The lower end of a planetary gearbox needs closing, and the same part carries the input shaft and the motor's flange. 300 a year. Let z = 0 be the gearbox body's lower face, z up.

The body is 115 mm square, rounded to 130 mm across, with its corners fluted away beyond 36 mm from both centre lines. Through the flutes, four M8 screws on a 130 mm circle go in from below to hold the gearbox. It has a 106 mm bore and eight M5 threads at (50.5, 29) mm and the matching places. In that bore the lower face of a fixed gear ring lies at z = 3; press it home. A carrier turns above z = -5.2, 76 mm across.

The input shaft comes from above. Its one bearing, 35 x 62 x 14, lies at z = -33 to -19; its seal, 42 x 62 x 7, at z = -17 to -10. The motor flange meets you at z = -44, with a 76 mm spigot 3 mm high and four M6 screws on a 92 mm circle, on the centre lines, that reach 12 mm into you. It passes 7.2 Nm and the motor's weight. IP65.

Two things set the shape: the gear ring must be clamped, and the screws must be reachable from below.

The spigot, 105.985 mm across, is 3.2 mm long where the ring lies 3 mm deep. So the cover's face stops 0.2 mm short of the body and the eight M5 screws press on the ring. Liquid gasket fills the gap.

The 14.8 mm plate follows the body's fluted outline. Below it a round neck, 104 mm across and 29 mm long, reaches the motor flange and clears the screws' counterbores by about 1.5 mm.

Inside, an 84 mm room clears the carrier. One 62 mm bore takes bearing and seal from above, with a 56 mm land under the bearing and a circlip groove over it; the seal rests on the circlip. At the bottom, a 76 mm recess centres the flange, and four M6 threads hold it. Liquid gasket seals this joint too.

It is milled from 6061-T6 bar, turned on the spigot and anodised.

The part in FreeCAD (millimetres):

```python
"""Rear cover, z up. Here z = 0 is its lower face, on the motor flange: 44 mm below the gearbox body's lower face."""

import math
import FreeCAD as App
import Part
from FreeCAD import Vector

EDGE = 0.5
CLOSE_FIT = 0.015  # play of the spigot in the body's bore
CLAMP_GAP = 0.2  # the cover's face stops this far short of the body, more than the parts can fall short, so that the spigot always presses on the gear ring
METRIC = {4: (0.7, 3.3, 4.5, 8, 7, 3), 5: (0.8, 4.2, 5.5, 9.5, 8.5, 4), 6: (1, 5, 6.6, 11, 10, 5),
          8: (1.25, 6.8, 9, 14, 13, 6), 10: (1.5, 8.5, 11, 17.5, 16, 8)}
NECK_L = 29
COVER_T = 15
BALL_OD = 62
BALL_B = 14
BORE_CLIP_GROOVE = 65
BORE_CLIP_SLOT = 2.15


def circle_of(diameter, count, start=0):
    """Evenly spaced points on a circle."""
    return [(diameter / 2 * math.cos(a), diameter / 2 * math.sin(a)) for a in (math.radians(start + 360 * k / count) for k in range(count))]


def corner_pairs(x, y):
    """A point, its twin across the diagonal, and both in all four corners."""
    return [(x, y), (y, x), (-y, x), (-x, y), (-x, -y), (-y, -x), (y, -x), (x, -y)]


LAND_D = 56
BODY_W = 115
BODY_D = 130
FLUTE_AT = 36
FLUTE_R = 11
ANNULUS_D = 106
COVER_SPIGOT_H = 3
COVER_SCREWS = corner_pairs(50.5, 29)
COVER_SUNK = 5.5
NECK_D, COVER_ROOM_D, COVER_ROOM_Z, COVER_SEAT_Z = 104, 84, 37, 11
COVER_FACE, COVER_L = NECK_L + COVER_T - CLAMP_GAP, NECK_L + COVER_T + COVER_SPIGOT_H  # its spigot clamps the internal gear
FLANGE_SPIGOT_D = 76
FLANGE_RECESS = 3.5
FLANGE_SCREWS = circle_of(92, 4)
FLANGE_THREAD = 14


def bore(*corners):
    """A stepped bore, from the bottom up; a chamfer opens a mouth."""
    points = [(0, corners[0][1])]
    for k, (d, z, size) in enumerate(corners):
        inward = 1 if k % 2 == 0 else -1
        points += [(d / 2 + size, z), (d / 2, z + inward * size)][::inward] if size else [(d / 2, z)]
    points += [(0, corners[-1][1]), points[0]]
    section = Part.Face(Part.makePolygon([Vector(x, 0, z) for x, z in points]))
    return section.revolve(Vector(0, 0, 0), Vector(0, 0, 1), 360)


def drilled(points, z, diameter, depth):
    """Holes up into the face at this height that looks down."""
    return [Part.makeCylinder(diameter / 2, depth, Vector(x, y, z)) for x, y in points]


def counterbored(points, z, size, sunk, depth):
    """Clearance holes for socket screws."""
    return drilled(points, z, METRIC[size][2], depth) + drilled(points, z, METRIC[size][3], sunk)


def tapped(points, z, size, depth):
    """Blind threads, drilled three pitches deeper."""
    return drilled(points, z, size, depth) + drilled(points, z, METRIC[size][1], depth + 3 * METRIC[size][0])


def level_edges(part, *heights):
    """The edges of a piece that lie at these heights."""
    return [e for e in part.Edges if any(abs(e.CenterOfMass.z - z) < 1e-5 for z in heights)]


def fluted_outline(z):
    """The gearbox's section: a square whose corners make way for the four M8 screws that hold the gearbox."""
    half, radius = BODY_W / 2, BODY_D / 2
    flat = math.sqrt(radius**2 - half**2)
    tip = math.sqrt(radius**2 - FLUTE_AT**2)
    end = FLUTE_AT + FLUTE_R
    middle = end - FLUTE_R / math.sqrt(2)
    a = (math.atan2(flat, half) + math.atan2(FLUTE_AT, tip)) / 2
    across, along = radius * math.cos(a), radius * math.sin(a)
    quarter = [
        Part.LineSegment(Vector(half, -flat, z), Vector(half, flat, z)).toShape(),
        Part.Arc(Vector(half, flat, z), Vector(across, along, z), Vector(tip, FLUTE_AT, z)).toShape(),
        Part.LineSegment(Vector(tip, FLUTE_AT, z), Vector(end, FLUTE_AT, z)).toShape(),
        Part.Arc(Vector(end, FLUTE_AT, z), Vector(middle, middle, z), Vector(FLUTE_AT, end, z)).toShape(),
        Part.LineSegment(Vector(FLUTE_AT, end, z), Vector(FLUTE_AT, tip, z)).toShape(),
        Part.Arc(Vector(FLUTE_AT, tip, z), Vector(along, across, z), Vector(flat, half, z)).toShape(),
    ]
    edges = [e.rotated(Vector(0, 0, 0), Vector(0, 0, 1), 90 * k) for k in range(4) for e in quarter]
    return Part.Face(Part.Wire(edges))


cover = fluted_outline(NECK_L).extrude(Vector(0, 0, COVER_FACE - NECK_L))
cover = cover.makeChamfer(EDGE, level_edges(cover, NECK_L, COVER_FACE))
neck = Part.makeCylinder(NECK_D / 2, NECK_L)
spigot = Part.makeCylinder((ANNULUS_D - CLOSE_FIT) / 2, COVER_L - COVER_FACE, Vector(0, 0, COVER_FACE))
cover = cover.fuse([neck, spigot]).removeSplitter()
cover = cover.makeChamfer(EDGE, level_edges(cover, 0, COVER_L))
cover = cover.cut(bore((FLANGE_SPIGOT_D, 0, EDGE), (FLANGE_SPIGOT_D, FLANGE_RECESS, 0), (LAND_D, FLANGE_RECESS, 0),
                       (LAND_D, COVER_SEAT_Z, 0), (BALL_OD, COVER_SEAT_Z, 0), (BALL_OD, COVER_ROOM_Z, EDGE),
                       (COVER_ROOM_D, COVER_ROOM_Z, 0), (COVER_ROOM_D, COVER_L, EDGE)))
cover = cover.cut(Part.makeCylinder(BORE_CLIP_GROOVE / 2, BORE_CLIP_SLOT, Vector(0, 0, COVER_SEAT_Z + BALL_B)))
cover = cover.cut(counterbored(COVER_SCREWS, NECK_L, 5, COVER_SUNK, COVER_T))
cover = cover.cut(tapped(FLANGE_SCREWS, 0, 6, FLANGE_THREAD))

result = cover.removeSplitter()
Part.show(result)
```
